At either end of a generator canopy a large cover comes off for service. Below it we need a low piece of wall that closes the gap down to the skid.

Measure sideways from the middle of the end, and upward from the skid's top. The gap reaches 428 mm to each side, where the end legs of the corner panels stand. Each leg has a 9 mm hole at height 76, 24 mm behind the outer face, and its bolt is put in from the far side of that leg. The skid offers a flat flange 50 mm deep, with M8 threads 280 mm to each side, also 24 mm behind the face. The cover's lower edge hangs at 155 mm.

The cover is held by the corner panels, so this part carries none of it. At the intake end a fitter leans in over it to reach the alternator's bearing. It stands in the rain and should be light. Both ends take the same part: 600 a year.

The part doesn't carry the cover, so 2 mm sheet is enough. I laser cut it from DC01, fold it to a tray and powder coat it. At 600 a year a press tool isn't worth its cost for four plain folds.

It is 856 mm wide, to fill the bay, and 152 mm high, which leaves a 3 mm gap under the cover. All four edges go back 40 mm. The lower one rests on the skid's 50 mm flange and has two 9 mm holes over the M8 threads. The upper one stiffens the long edge and offers the fitter a face 40 mm wide to lean on instead of a bare 2 mm edge.

Each end has one 10.5 mm hole at height 76 for a press-in M8 nut. The bolt comes from the corner panel's side, so nobody has to hold a nut inside the wall.

The part is the same left and right, so it fits either end of the canopy.

CAD program (build123d, mm):

```python
"""End sill."""

from itertools import pairwise
from build123d import *

def both(half, middle=0):
    return middle - half, middle + half


def grid(us, vs):
    return [(u, v) for u in us for v in vs]


DECK = 420  # top of the skid
SHEET = 2  # canopy and cabinet sheet, bent to an inside radius of one thickness
BEND = 2 * SHEET  # outside radius of such a bend
CLEAR = {4: 4.5, 5: 5.5, 6: 6.6, 8: 9, 10: 11, 12: 13.5, 16: 17.5}
CLINCH = {4: (5.4, 7.9, 2), 6: (8.7, 11, 4), 8: (10.5, 12.7, 5.5), 10: (14, 17.4, 7.5)}  # hole, body, height
FLANGE = 40
BOLT_IN = 24
END_OPENING = (572, 1815)
END_HALF = 428
END_SEAM_ZS = (496, 1890)
END_FEET = both(280)
WAY = {"x": (1, 0, 0), "y": (0, 1, 0), "z": (0, 0, 1), "-x": (-1, 0, 0), "-y": (0, -1, 0), "-z": (0, 0, -1)}


def outline(*corners):
    """A face through corners (u, v), rounded where a corner is (u, v, radius)."""
    turn = sum(a[0] * b[1] - a[1] * b[0] for a, b in pairwise([*corners, corners[0]]))
    with BuildSketch() as face:
        Polygon(*[c[:2] for c in corners[::1 if turn > 0 else -1]], align=None)
        for u, v, radius in (c for c in corners if len(c) == 3):
            fillet(face.vertices().sort_by_distance((u, v, 0))[0], radius)
    return face.sketch


def folded(*corners, t=SHEET, r=None):
    """Bent sheet seen on edge: one face runs through the corners and the metal lies to its left. r, or a corner's third number, is the inside radius."""
    points = [Vector(*c[:2]) for c in corners]
    lefts = [(b - a).normalized().rotate(Axis.Z, 90) for a, b in pairwise(points)]
    face, back = [], []
    for corner, point, before, after in zip(corners, points, [lefts[0], *lefts], [*lefts, lefts[-1]]):
        inner = point + (before + after) * (t / (1 + before.dot(after)))
        radius, turn = corner[2] if len(corner) == 3 else r or t, before.cross(after).Z
        radii = [(), ()] if abs(turn) < 1e-6 else [(radius + t,), (radius,)][::1 if turn > 0 else -1]
        face.append((point.X, point.Y, *radii[0]))
        back.append((inner.X, inner.Y, *radii[1]))
    return outline(*face, *reversed(back))


def circles(d, *centres, bore=0):
    with BuildSketch() as face:
        with Locations(*(centres or [(0, 0)])):
            Circle(d / 2)
            if bore:
                Circle(bore / 2, mode=Mode.SUBTRACT)
    return face.sketch


def prism(axis, span, sketch, mode=Mode.ADD):
    """Extrudes a sketch along an axis, between two coordinates."""
    start, end = sorted(span)
    plane = {"x": Plane.YZ.offset(start), "y": Plane.XZ.offset(-start), "z": Plane.XY.offset(start)}[axis]
    extrude(plane * sketch, amount=end - start, dir=WAY[axis], mode=mode)


def cut(axis, span, sketch):
    prism(axis, span, sketch, Mode.SUBTRACT)


def above(*heights):
    return [z - DECK for z in heights]


def tray(wide, zs, deep):
    """A face with all four edges folded back."""
    half, (low, high) = wide / 2, zs
    prism("z", (low + BEND, high - BEND), folded((-half, deep), (-half, 0), (half, 0), (half, deep)))
    prism("x", both(half - BEND), folded((deep, high), (0, high), (0, low), (deep, low)))


def seam_holes(span, zs, d=CLEAR[8]):
    cut("x", span, circles(d, *grid([BOLT_IN], above(*zs))))


def foot_holes(*centres):
    cut("z", (0, SHEET), circles(CLEAR[8], *centres))


with BuildPart() as part:
    tray(2 * END_HALF, (0, END_OPENING[0] - DECK), FLANGE)
    seam_holes(both(END_HALF), END_SEAM_ZS[:1], CLINCH[8][0])
    foot_holes(*grid(END_FEET, [BOLT_IN]))

result = part.part
```
